The top end of a long lead screw needs steadying, so that it doesn't whip. It ends in a 10 mm journal that turns at 190 rpm and passes through a 14 mm hole in a 2 mm steel sheet.

Heights from the sheet's top face: the journal ends 2 mm above it, and the screw's full 16 mm diameter begins 11 mm below it. When the lift is down, another plate comes to 15 mm above.

The side load is light; the screw's thrust is taken at its other end. The part is fitted from above, by hand, before the sheet is lowered over the screw, and there is no space for screws or a nut. It must not work loose afterwards, and nobody will grease it. One per lift, 150 a year.

Running dry on steel under a light load is work for acetal, and at 150 a year I turn it from bar; a mould would never pay.

It holds itself. The sheet lies in a groove, 2.2 mm wide and 13.96 in diameter, between a 16 mm flange on top and a barb below. The barb is 14.6 mm across, so it must shrink by 0.6 to pass the hole. That takes 1.9 mm off its circumference, and a 2.5 mm slit down one side gives it. A 4 mm cone leads it in under a thumb.

Once the journal is in the 10.1 mm bore, the bush can't close again, so it can't come out. That is why no screw is needed.

It is 10 mm long: the flange ends level with the journal, and the lower end stays 3 mm off the screw's shoulder.

The part in CadQuery (millimetres):

```python
"""Steady bush. Slit, so that it snaps into the sheet, which then lies in the groove between flange and barb. The screw's journal keeps it open.

Drawn upside down: z = 0 is the flange's top, z runs down the screw, and the sheet's top face is at z = 2.
"""

import cadquery as cq

TOP_JOURNAL_D = 10
STEADY, STEADY_FLANGE, STEADY_GROOVE, STEADY_BARB = (14, 8), (16, 2), (13.96, 2.2), (0.3, 4)
STEADY_SLIT = 2.5  # closes while the barb passes the sheet
STEADY_BORE = TOP_JOURNAL_D + 0.1

(flange, thick), (seat, groove), (barb, cone) = STEADY_FLANGE, STEADY_GROOVE, STEADY_BARB
r, long = STEADY[0] / 2, thick + STEADY[1]
side = [(flange / 2, 0), (flange / 2, thick), (seat / 2, thick), (seat / 2, thick + groove), (r + barb, thick + groove), (r + barb, long - cone), (r - barb, long)]

slit = cq.Workplane("XY").box(flange, STEADY_SLIT, long, centered=(False, True, False))
bush = (
    cq.Workplane("XZ")
    .polyline([(STEADY_BORE / 2, 0), *side, (STEADY_BORE / 2, long)])
    .close()
    .revolve(360, (0, 0, 0), (0, 1, 0))
    .cut(slit)
)

result = bush
```
